Inside the free edge of a glazed door, between a 1.5 mm front sheet and a 1.5 mm back plate, we need a stiffener that also takes screws. The sheets are 10 mm apart. The front sheet is 51 mm wide here and is glued to the stiffener with structural acrylic.

Measure from the door's mid-height, on the vertical line of the screws. The pane's edge is 11 mm to one side and needs 3 mm free to grow. The door's folded edge is 21.5 mm to the other side. The space is 907 mm high. Cross members 16 mm wide join this part at ±437 mm, and the back plate is held by M4 screws at the same heights. M4 screws for two latches pass right through at ±218.5 and ±238.5 mm, and two for an interlock striker at 26 and -6 mm.

The door seal loads this edge with 141 N, held only at the latches, ±228.5 mm from the middle. On a locked door the striker alone holds it, while someone pulls one latch with 150 N. Conditions are indoor, 15 to 49 °C. Quantity: 400 a year.

An M4 thread gets two turns in 1.5 mm sheet and 14 in a 10 mm bar. So the stiffener is a solid flat bar, 16 x 10 mm, in S235, which welds readily to the cross members. It is sawn to length, then drilled and tapped in a jig, and zinc plated once it is welded into its frame.

The bar fills the 10 mm between the sheets, so the latch screws can be tightened without drawing the sheets together. It is centred on the screw line, which leaves the pane exactly its 3 mm. At 890 mm long, its ends are flush with the outer edges of the cross members.

The two end holes are tapped M4 for the back plate. The other six are 4.5 mm clearance holes, because those screws only pass through.

The bar is weakest at the clearance holes, where 11.5 mm of width is left. The pull on a locked door bends it most at the striker, 222.5 mm from the farther latch. The bar alone would see 174 MPa there (150 x 222.5 / 192 mm³). The seal, spread along the bar, adds 80 MPa (69.5 x 219.5 / 192), and the sum of 254 MPa is above its 235 MPa yield. So the bar can't carry this alone and relies on the front sheet glued to it. Less their holes, the two together have a section modulus of 336 mm³ at the back of the bar, which brings the stress down to 145 MPa. That holds only as long as the glue does, so the pull is to be tested.

The model, in OpenSCAD:

```openscad
// Latch core.

$fn = 96;

PANE = 6;
TAPE_FITTED = 2;
CAVITY = PANE + 2 * TAPE_FITTED;
CORE_W = 16;
CORE_TOP = 437;
CORNER_SCREWS = [-CORE_TOP, CORE_TOP];
LATCH_YS = [228.5, -228.5];
BASE_SCREWS = [-10, 10];
STRIKER_Y = 10;
STRIKER_SCREWS = [-16, 16];
CLEAR_4 = 4.5;
BASE_HOLES = [for (y = LATCH_YS, v = BASE_SCREWS) [0, y + v, CLEAR_4]];
STRIKER_HOLES = [for (s = STRIKER_SCREWS) [0, STRIKER_Y + s, CLEAR_4]];
LATCH_CORE_HOLES = concat([for (v = CORNER_SCREWS) [0, v, 4]], BASE_HOLES, STRIKER_HOLES);

length = 2 * CORE_TOP + CORE_W;
eps = 0.01;

module circles(holes) {
    for (h = holes)
        translate([h[0], h[1]])
            circle(d = h[2]);
}

difference() {
    translate([-CORE_W / 2, -length / 2, 0])
        cube([CORE_W, length, CAVITY]);
    translate([0, 0, -eps])
        linear_extrude(CAVITY + 2 * eps)
            circles(LATCH_CORE_HOLES);
}
```
